A hot plate radiates at the plastic shell behind it, in the lid and in the base of a grill. One shield is wanted for both places. Datum: middle of the plate, rear +y, mm.
- Plate posts and shell bosses face each other at (±31, ±54), with 3.5 mm screws on their axes. The gap left for the shield is 0.3.
- In the lid, a thermostat with its tabs passes through: x ±8, y −26 to 6.
- In the base, a drain spout passes at (0, −49), 13.5 across at its tip and slightly wider above.
- Leads pass at x ±20, from y 48 to the rear.
- The smaller shell is 244 × 127 inside, with round ends.

The front posts press with up to 42 N each; the smaller ones are 7 across. Plate side about 200 °C, with some steam. 200,000 a year.

The gap fixes the thickness at 0.3 mm. Galvanised steel DX51D stands the heat and some steam, its bright zinc throws back part of the radiation, and it stamps cleanly from coil in a progressive die.

The outline is 200 × 124 mm with round ends, so it drops into either shell. Four 4 mm holes sit on the posts, which pinch the sheet. On a 7 mm post with that hole, 42 N on 26 mm² is 1.6 MPa, so pressing on the lid doesn't harm it.

To serve both places, every sheet has all the openings: a 36 × 40 mm window for the thermostat, a 15 mm hole for the spout, and a notch 44 mm wide at the rear for the leads. Their corners are rounded by 4 mm.

So thin a sheet would flutter and buzz between its posts. Two beads, 160 mm long and 1 mm high, stiffen it; they point away from the plate.

The part in FreeCAD (millimetres):

```python
"""Heat shield."""

import FreeCAD as App
import Part
from FreeCAD import Vector

SIDES = (-1, 1)
POSTS = [(s * 31, t * 54) for s in SIDES for t in SIDES]
CLEAR_35 = 4
DRAIN_Y = -49
DRAIN = (0, DRAIN_Y)
SHIELD_L = 200
SHIELD_R = 62
SHIELD_T = 0.3
SHIELD_NOTCH, SHIELD_WINDOW, SHIELD_CORNER, SHIELD_DRAIN = (44, 46), (36, 40), 4, 15
BEADS, BEAD_L, BEAD_W, BEAD_H = [(0, -34), (0, 27)], 160, 3, 1
STAT_Y = -10

Z = Vector(0, 0, 1)

width, front = SHIELD_NOTCH

# One bead: a trapezoidal bar with half a cone at each end
end = (BEAD_L - BEAD_W) / 2
low, high = BEAD_W / 2, BEAD_W / 2 + BEAD_H
section = Part.makePolygon([
    Vector(-end, -low, -BEAD_H),
    Vector(-end, low, -BEAD_H),
    Vector(-end, high, 0),
    Vector(-end, -high, 0),
    Vector(-end, -low, -BEAD_H),
])
bar = Part.Face(section).extrude(Vector(2 * end, 0, 0))
half_cone = Part.makeCone(low, high, BEAD_H, Vector(0, 0, -BEAD_H), Z, 180)
bead = bar.fuse([
    half_cone.rotated(Vector(0, 0, 0), Z, -s * 90).translated(Vector(s * end, 0, 0))
    for s in SIDES
]).removeSplitter()
beads = [bead.translated(Vector(x, y, 0)) for x, y in BEADS]

# Outline with round ends
c = SHIELD_L / 2 - SHIELD_R
p1 = Vector(-c, -SHIELD_R, -SHIELD_T)
p2 = Vector(c, -SHIELD_R, -SHIELD_T)
p3 = Vector(c, SHIELD_R, -SHIELD_T)
p4 = Vector(-c, SHIELD_R, -SHIELD_T)
outline = Part.Wire([
    Part.LineSegment(p1, p2).toShape(),
    Part.Arc(p2, Vector(SHIELD_L / 2, 0, -SHIELD_T), p3).toShape(),
    Part.LineSegment(p3, p4).toShape(),
    Part.Arc(p4, Vector(-SHIELD_L / 2, 0, -SHIELD_T), p1).toShape(),
])
shield = Part.Face(outline).extrude(Vector(0, 0, SHIELD_T))

notch = Part.makeBox(
    width, 2 * (SHIELD_R - front), SHIELD_T, Vector(-width / 2, front, -SHIELD_T)
)
window_x, window_y = SHIELD_WINDOW
window = Part.makeBox(
    window_x, window_y, SHIELD_T,
    Vector(-window_x / 2, STAT_Y - window_y / 2, -SHIELD_T),
)
shield = shield.cut([notch, window])

# Corners of the notch and the window, inside the straight part of the outline
corners = [
    e for e in shield.Edges
    if e.BoundBox.ZLength > SHIELD_T / 2 and abs(e.CenterOfMass.x) < width / 2 + 1
]
shield = shield.makeFillet(SHIELD_CORNER, corners)

holes = [
    Part.makeCylinder(d / 2, SHIELD_T, Vector(x, y, -SHIELD_T))
    for (x, y), d in [(p, CLEAR_35) for p in POSTS] + [(DRAIN, SHIELD_DRAIN)]
]
shield = shield.cut(holes)

ridges = [b.translated(Vector(0, 0, -SHIELD_T)) for b in beads]
result = shield.fuse(ridges).cut(beads).removeSplitter()
Part.show(result)
```
